Two beams carry the crate deck of a harvesting cart, and I want one design for both places (60 a year).

Each lies across two upright posts of 30 x 30 mm steel tube, 300 mm apart between centres. Take the middle between the posts, at the height of their tops, as datum. The deck's underside is 31 mm up. It is held by M4 screws from above, 120 mm either side of the middle, and presses with up to 250 N in all.

On one of the beams, a 4 kg electrical housing also hangs on the front. Its two upper M4 screws are at ±150 mm, 14 mm up, and its feet end 16 mm in front of the posts' centre plane. Once the frame is joined, you can reach the screw points from outside only.

The load is small: 125 N at 30 mm from each post is about 4 N m, under 3 MPa in a 30 x 30 x 2 mm tube. A lighter section would carry it, but this one fills the height. With M4 blind rivet nuts, whose heads are 1 mm thick, 30 + 1 gives the deck's 31 mm, and 15 + 1 gives the housing's 16 mm.

Rivet nuts also suit the access, since they are set from outside, and the 2 mm wall suits their grip. Their holes are 6 mm and go through one wall only: two in the top at ±120 mm, two in the front at ±150 mm.

I saw the S235 tube to 330 mm, so that it covers both posts fully and can be welded round them. The second beam simply leaves its front holes empty.

The model, in CadQuery:

```python
"""Deck beam, lying along x with its front toward -y. The origin is the tube's centre, 15 mm above the posts' tops; DECK_Z and PANEL_Z are heights above the floor."""

import cadquery as cq

DECK_Z = 335
TUBE, TUBE_WALL, TUBE_R = 30, 2, 3
RAIL_X = 150
PANEL_Z = 268
PANEL_ROWS = 100
DECK_BOLT_X = 120
RIVET_HOLE = 6

RIVET_HT = 1  # head thickness


def grid(w, h):
    return [(x, y) for x in (-w / 2, w / 2) for y in (-h / 2, h / 2)]


BEAM_L = 2 * RAIL_X + TUBE
DECK_BEAM_Z = DECK_Z - RIVET_HT - TUBE / 2
PANEL_SCREWS = grid(2 * RAIL_X, PANEL_ROWS)  # the lower ones go into the posts, the upper ones into the deck beam


def bar(side, r, length):
    return cq.Workplane("YZ").rect(side, side).extrude(length / 2, both=True).edges("|X").fillet(r)


def tube(length):
    return bar(TUBE, TUBE_R, length).cut(bar(TUBE - 2 * TUBE_WALL, TUBE_R - TUBE_WALL, length))


deck_bolt_holes = (
    cq.Workplane("XY")
    .pushPoints([(-DECK_BOLT_X, 0), (DECK_BOLT_X, 0)])
    .circle(RIVET_HOLE / 2)
    .extrude(TUBE / 2)
)
panel_holes = (
    cq.Workplane("XZ")
    .pushPoints([(x, PANEL_Z + z - DECK_BEAM_Z) for x, z in PANEL_SCREWS[1::2]])
    .circle(RIVET_HOLE / 2)
    .extrude(TUBE / 2)
)

result = tube(BEAM_L).cut(deck_bolt_holes).cut(panel_holes)
```
